Four of these hold a motor together lengthwise: front shield, yoke tube and rear housing.

Measure from the outer face of the plain washer at the rear, which has a 6.4 mm hole and is 18 mm across. The iron front shield's threaded face lies 222.8 mm ahead of it, with M6 holes threaded 15 mm deep, of which a countersink takes the first 1 mm. On the way the bolt runs between two magnets that stand 10.4 mm apart.

Peak motor torque of 98 N m is held by friction at the yoke joint, and belt pull tries to open it. Together they ask for 3 kN of clamping per bolt. The bolt is tightened from the rear, after the housing has been turned to its setting. When that is corrected in service, a casting fitted since then has its edge 11 mm from the bolt's axis. The place is dry and reaches 100 °C. 6,000 a year.

An M6 bolt carries 3 kN at 3,000 / 20.1 = 149 MPa, well within a bolt steel, and leaves 2.2 mm to the magnet on each side.

The length under the head is 235 mm. That puts 12.2 mm into the iron, 11.2 of it past the countersink, and stops 2.8 mm short of the end of the full thread, so the bolt clamps before it bottoms.

Only the last 24 mm are threaded; the rest is plain shank.

With a casting 11 mm away when the setting is corrected, a spanner has little room to swing. The head is therefore a cylinder, 10 across and 6 high, with a 5 mm hexagon socket 3.3 deep, driven straight from behind.

At 6,000 a year it is headed cold from wire, socket included, and the thread is rolled. Turning would cut most of a 10 mm bar into chips. Zinc plating of 5 µm keeps off rust in store and during assembly.

CAD program (OpenSCAD, mm):

```openscad
// Tie bolt.

$fn = 96;

CAP_HEAD = [10, 5];  // ISO 4762: head and key
SOCKET_DEPTH = 0.55;  // the socket's depth, in thread diameters
TIE_M = 6;
TIE_L = 235;
eps = 0.01;

m = TIE_M;
length = TIE_L;

head = CAP_HEAD[0];
key = CAP_HEAD[1];
tip_chamfer = min(0.6, 0.12 * m);
head_chamfer = m / 10;

module screw() {
    difference() {
        rotate_extrude()
            polygon([
                [0, -length],
                [m / 2 - tip_chamfer, -length],
                [m / 2, -length + tip_chamfer],
                [m / 2, 0],
                [head / 2, 0],
                [head / 2, m - head_chamfer],
                [head / 2 - head_chamfer, m],
                [0, m]
            ]);
        translate([0, 0, m - SOCKET_DEPTH * m])
            cylinder(h = SOCKET_DEPTH * m + eps, r = key / 2 / cos(30), $fn = 6);
    }
}

screw();
```
